This piece carries both arms of a one-metre display figure on its spine.

The spine is an upright aluminium tube, 25 mm outside with a 2 mm wall, and passes right through. Each arm ends in a stub on the shoulder axis, which crosses the spine's axis at right angles. A stub has a seat 15.95 mm in diameter and 29 mm long behind a 20 mm shoulder; the two shoulders stop 50 mm either side of the spine's axis. An M6 thread crosses each stub 15 mm from its shoulder. It must end up pointing 37.5° to the rear of straight up, because it sets the middle of the arm's travel.

A visitor's 40 N at the hand puts about 23 N m of bending on each seat's mouth and 16 N m of twist on the stub. An arm must come off with one hex key, from above. Ten a year.

One solid piece keeps both arms in line, so I turn it from 6061 bar, from both ends, and bore it across for the spine on the mill.

It is 100 mm long, as the stubs' shoulders ask. Each end has a 16 mm bore, 30 mm deep, so the stub stops on its shoulder and not on the floor. The ends are 26 mm across: a 5 mm wall, in which 23 N m makes about 16 MPa before the screw hole is counted.

The middle swells to 40 mm. That leaves 7.4 mm of metal beside the 25.2 mm spine bore, and as much between it and each seat. Glue and a 5 mm cross pin hold the block on the spine.

One countersunk M6 holds each arm, 35 mm from the centre and 37.5° back from vertical. It takes the twist in shear: 16 N m at 8 mm is 2 kN, about 100 MPa in the screw.

The model, in build123d:

```python
"""Shoulder block. Its axis z is that of the shoulders, and the spine crosses it along x. +x is up, and +y is the figure's rear."""

from build123d import *

RIGHT, LEFT = -1, 1
SIDES = {RIGHT: "right", LEFT: "left"}
SWING_RANGE = (-45, 120)
BALL_R = 30
LEAD = 0.5  # lead-in chamfer
FIT = 0.2
PIN_D = 5
M6_CLEAR = 6.6
SINK_D = {d: 2.24 * d for d in (4, 6)}  # countersinks for ISO 10642 heads
CORE_D = 25
BLOCK_D, BLOCK_W, BLOCK_END_D, BLOCK_L, BLOCK_SEAT_D, BLOCK_SEAT_L = 40, 40, 26, 100, 16, 30
SWING_MID = sum(SWING_RANGE) / 2


def section(corners, plane=Plane.XZ):
    """A polygon through corners (u, v); a third number rounds that corner."""
    with BuildSketch(plane) as sketch:
        Polygon(*[c[:2] for c in corners], align=None)
        for u, v, *radius in corners:
            if radius:
                fillet(sketch.vertices().sort_by_distance((u, v, 0))[0], radius[0])
    return sketch.sketch


def cross_hole(d, z, heading=90):
    """A hole across the z axis; heading is its direction from +x."""
    with Locations(Pos(0, 0, z) * Rot(0, 0, heading) * Rot(0, 90, 0)):
        Cylinder(d / 2, 2 * BALL_R, mode=Mode.SUBTRACT)


def pin_hole(z, across):
    """A spring pin's hole through a hub of that diameter, with a lead-in at the front."""
    with Locations(Pos(0, -across / 2, z) * Rot(90, 0, 0)):
        CounterSinkHole(PIN_D / 2, PIN_D / 2 + LEAD, across + PIN_D, 90)


BLOCK_FLOOR = BLOCK_L / 2 - BLOCK_SEAT_L
BLOCK_SCREWS_AT = [Pos(0, 0, -side * (BLOCK_L - BLOCK_SEAT_L) / 2) * Rot(0, 0, SWING_MID) * Rot(0, 90, 0) * Pos(0, 0, BLOCK_END_D / 2) for side in SIDES]
BLOCK_END = [(BLOCK_END_D / 2 - LEAD, BLOCK_L / 2), (BLOCK_END_D / 2, BLOCK_L / 2 - LEAD),
             (BLOCK_END_D / 2, (BLOCK_W + BLOCK_D - BLOCK_END_D) / 2), (BLOCK_D / 2, BLOCK_W / 2)]
BLOCK_BORE = [(BLOCK_SEAT_D / 2 + LEAD, BLOCK_L / 2), (BLOCK_SEAT_D / 2, BLOCK_L / 2 - LEAD), (BLOCK_SEAT_D / 2, BLOCK_FLOOR)]

half = [*BLOCK_END[::-1], *BLOCK_BORE, (0, BLOCK_FLOOR)]
with BuildPart() as part:
    revolve(section([*half, *[(r, -z) for r, z in reversed(half)]]), Axis.Z)
    cross_hole(CORE_D + FIT, 0, heading=0)
    pin_hole(0, BLOCK_D)
    with Locations(*BLOCK_SCREWS_AT):
        CounterSinkHole(M6_CLEAR / 2, SINK_D[6] / 2, BLOCK_END_D / 2, 90)

result = part.part
```
